When a cable gland's nut is tightened, its turning end wall would rub on the rubber seal and twist it; this part lies between the two so that the nut slips and the rubber stays still. It drops into the nut's 20.5 mm chamber, bears on an end wall with a 16 mm hole, supports a seal of 20.4 mm outside and 14.3 mm bore, and lets a 14 mm cable through, while on a 9 mm cable it must keep the squeezed rubber from escaping through that hole. It works outdoors among nickel-plated brass, and 20,000 are used a year.

A flat ring is enough: one face for the nut to slide on, the other for the rubber to grip.

The outside is 20.2 mm, which drops freely into the chamber and covers almost the whole end of the seal. The bore is 14.5 mm. It clears the 14 mm cable, yet overlaps the nut's hole by 0.75 mm all round, so the gap beside a 9 mm cable shrinks from 3.5 to 2.75 mm.

I stamp it from 0.5 mm brass strip. At this volume a simple blanking die pays, and the 2.85 mm web is far wider than the sheet is thick, so it punches cleanly. Tumbling takes off the burr, which would otherwise score the nut or cut the rubber. Nickel plating matches it to the metal around it.

The model, in OpenSCAD:

```openscad
// Skid washer.

$fn = 96;

disc_d = 20.2;
washer_bore = 14.5;
sheet = 0.5;

eps = 0.01;

module washer() {
    difference() {
        cylinder(d = disc_d, h = sheet);
        translate([0, 0, -eps])
            cylinder(d = washer_bore, h = sheet + 2 * eps);
    }
}

washer();
```
